The motor's torque enters a planetary gearbox through this small gear: 1 N m in normal running and 2 N m in an emergency stop, at 3,000 rpm. It is held in a hub with a seat 7.98 mm across and 8 mm deep, and the seat's floor is the datum. A 2.5 mm spring pin crosses the seat 4 mm up. Three planets surround the gear on a 15 mm radius, centred at 20.75 mm and 9.4 mm wide. They have 48 teeth of module 0.5, 20° pressure angle and a profile shift of -0.4. Neither sun nor planets float, so small errors of position must be taken up elastically. A carrier turns around the gear with a 14.5 mm bore, leaving room up to 27 mm from the datum. The gear room is greased, and 6,000 gears are needed a year.

The centre distance leaves 60 - 48 = 12 teeth. So few would be undercut, which a profile shift of about 0.3 prevents; the gear has 0.4, matching the planets.

It is hobbed in 20MnCr5 and case-hardened 0.1 mm deep, which keeps a tough core in the fine teeth. The 8 mm shank is ground afterwards, 0.02 mm tight in the hub, and is drilled across for the pin.

Between shank and teeth is a neck 5 mm across and 7.5 mm long. The hob runs out there, since the neck is thinner than the 5.15 mm roots. It also bends: 100 N at the teeth moves them about 0.01 mm. In a stop it sees 16 x 2,000 / (π x 5³) = 81 MPa, and 1 mm fillets ease its ends.

The teeth are 11 mm long, so the chamfer at their free end lies beyond the planets' faces.

CAD program (CadQuery, mm):

```python
"""Sun gear. Origin on the end of the shank, which stops on the floor of the hub's seat."""

import math
import cadquery as cq

CROSS_D = 2.5
LEAD = 0.5
MODULE = 0.5
PRESSURE = math.radians(20)
SUN_TEETH = 12
SHIFT, TOPPING = 0.4, 0.1  # the sun is shifted out and the planets in; the tips are shortened, for a tough core and room at the sun's roots
THINNING = 0.012
SUN_D = MODULE * (SUN_TEETH + 2 + 2 * SHIFT) - TOPPING
SUN_W = 11
TOOTH_LEAD = 0.8
SHANK_D, SHANK_L, NECK_D, NECK_L, NECK_FILLET = 8, 8, 5, 7.5, 1  # the hob runs out in the sun's neck, which gives a little to share the load
SUN_L, SUN_CENTRE = SHANK_L + NECK_L + SUN_W, 2


def point(d, angle=140):
    """Length of a drill's point."""
    return d / 2 / math.tan(math.radians(angle / 2))


def polar(radius, angle):
    return radius * math.cos(angle), radius * math.sin(angle)


def toothed(outline, teeth, shift, inside, outside, thinning, root):
    """A gear's outline, its first tooth on +x: involute between two diameters, and rounded down to the root."""
    base = MODULE * teeth / 2 * math.cos(PRESSURE)
    half = (math.pi / 2 + 2 * shift * math.tan(PRESSURE) - thinning / MODULE) / teeth + math.tan(PRESSURE) - PRESSURE
    low, high = (math.sqrt((d / 2 / base) ** 2 - 1) for d in (inside, outside))
    flank = [(base * math.hypot(1, roll), half - roll + math.atan(roll)) for roll in (low + (high - low) * k / 4 for k in range(5))]
    pitch = math.tau / teeth
    for at in (k * pitch for k in range(teeth)):
        up, down = [polar(r, at - a) for r, a in flank], [polar(r, at + a) for r, a in reversed(flank)]
        outline = (
            outline.spline(up)
            .threePointArc(polar(outside / 2, at), down[0])
            .spline(down)
            .threePointArc(polar(root / 2, at + pitch / 2), polar(inside / 2, at + pitch - flank[0][1]))
        )
    return outline.close()


def hobbed(outline, teeth, shift, outside):
    """Outer teeth: the involute starts where the hob's straight flank ends."""
    d = MODULE * teeth
    start = math.hypot(d * math.cos(PRESSURE), d * math.sin(PRESSURE) - 2 * MODULE * (1 - shift) / math.sin(PRESSURE))
    return toothed(outline, teeth, shift, start, outside, THINNING, d - 2 * MODULE * (1.25 - shift))


teeth = SHANK_L + NECK_L
blank_r, blank_lead = (SUN_D + 1) / 2, TOOTH_LEAD + 0.5
centre = point(SUN_CENTRE, 60)  # centres for hobbing and grinding

blank = (
    cq.Workplane("XZ")
    .moveTo(0, centre)
    .lineTo(SUN_CENTRE / 2, 0)
    .lineTo(SHANK_D / 2 - LEAD, 0)
    .lineTo(SHANK_D / 2, LEAD)
    .lineTo(SHANK_D / 2, SHANK_L)
    .lineTo(NECK_D / 2 + NECK_FILLET, SHANK_L)
    .tangentArcPoint((-NECK_FILLET, NECK_FILLET))
    .lineTo(NECK_D / 2, teeth - NECK_FILLET)
    .tangentArcPoint((NECK_FILLET, NECK_FILLET))
    .lineTo(blank_r, teeth)
    .lineTo(blank_r, SUN_L - blank_lead)
    .lineTo(blank_r - blank_lead, SUN_L)
    .lineTo(SUN_CENTRE / 2, SUN_L)
    .lineTo(0, SUN_L - centre)
    .close()
    .revolve(360, (0, 0, 0), (0, 1, 0))
)

gaps = hobbed(
    cq.Workplane("XY").workplane(offset=teeth - NECK_FILLET).circle(SUN_D), SUN_TEETH, SHIFT, SUN_D
).extrude(SUN_W + NECK_FILLET)

cross = cq.Workplane("XZ", origin=(0, 0, SHANK_L / 2)).circle(CROSS_D / 2).extrude(SHANK_D, both=True)

result = blank.cut(gaps).cut(cross)
```
